A server's slide channel has two sprung catches that hold it when run out. Design the link that frees both when a thumb pulls either of two grips 5 mm forward with up to 20 N.

Distances are back from the rack flange and up from the channel's centreline, on its web:
- Guide pins, 5 mm: 178 and 483 back, 15.5 up
- Grips, each with two 2.1 mm press-in pegs 10 apart: centred 160 and 467 back, 16 up
- Catch feet, pressing down at 10 up: 504 to 505.5 and 588.5 to 590 back; each must rise 2.5 mm
- Between the feet, stay below 13.5 up as far as 515 back, and below 10.3 up from there to 580 back
- Stud head: 390 back, 14 up; it enters through a 9 mm hole at 398 back
- Guide at 281 back: passes a strip up to 1.4 mm thick, above 18.9 up
- Channel flange: 24.5 up

Dry indoor air. 8,000 a year.

One flat piece can do everything here, so I cut it by laser from 1.21 mm galvanised steel; the outline is free and nothing needs bending.

Two slots, 10.2 × 5.2 mm, run on the pins and limit the travel to 5 mm. Pairs of 2 mm holes take the grips' pegs.

Between the grips the link narrows to a strip 3.6 mm wide, 19.2 to 22.8 mm up. There it passes over the stud's entry hole, which reaches 18.5 mm. With 20 N acting 11 mm off the strip's middle, the stress is about 90 MPa, which this steel bears.

Behind the second pin the link drops to a bar whose top lies 10 mm up, under the feet. Two ramps of about 33° stand on it. After 5 mm of travel each stands 3.2 mm high where its foot rested, enough for the 2.5 mm rise. When the thumb lets go, the sprung feet must push the link back against friction on the ramps and again on the pins. At 33° they can do so only while the coefficient stays below about 0.24. Dry steel can reach 0.5, and a link that sticks leaves the catches freed, so the ramps and slots must be greased, which brings it to about 0.15.

CAD program (OpenSCAD, mm):

```openscad
// Rail link. Pulled forward by a slider, its two ramps lift the feet of the catches.

$fn = 96;

function row(count, pitch, middle = 0) =
    [for (i = [0 : count - 1]) middle + (i - (count - 1) / 2) * pitch];

function grid(us, vs) = [for (u = us, v = vs) [u, v]];

T = 1.21;
LINK_PINS = grid([178, 483], [15.5]);
LINK_RUN = 5;
LINK_BAR = [6.5, 10];
LINK_STRIP = [19.2, 22.8];
SLIDER_YS = [160, 467];
SLIDER_PEGS = grid(row(2, 10), [16]);
CATCH_Y = 547;
CATCH_Z = 16;
CATCH_FOOT = [-17, -15.5];
CATCH_PINS = grid(row(2, 52, CATCH_Y), [CATCH_Z]);

low = LINK_BAR[0];
top = LINK_BAR[1];
under = LINK_STRIP[0];
over = LINK_STRIP[1];
front = CATCH_PINS[0][0] + CATCH_FOOT[1];
rear = CATCH_PINS[1][0] - CATCH_FOOT[0];
ramps = [
    [602, low], [602, top],
    [rear + 7, top + 4.5], [rear, top],
    [front + 6.5, top], [front + 5, top + 3.2], [front, top]
];

module slots() {
    r = 2.59;
    for (p = LINK_PINS)
        translate([p[0] + LINK_RUN / 2, p[1]])
            offset(r = r)
                square([LINK_RUN + 5.2 - 2 * r, 5.2 - 2 * r], center = true);
}

module link() {
    rotate([90, 0, 90])
        linear_extrude(height = T)
            difference() {
                polygon(concat(
                    [[150, 9], [190, 9], [190, under], [451, under], [451, low]],
                    ramps,
                    [[494, top], [494, over], [150, over]]
                ));
                for (y = SLIDER_YS, peg = SLIDER_PEGS)
                    translate([y + peg[0], peg[1]])
                        circle(d = 2);
                slots();
            }
}

link();
```
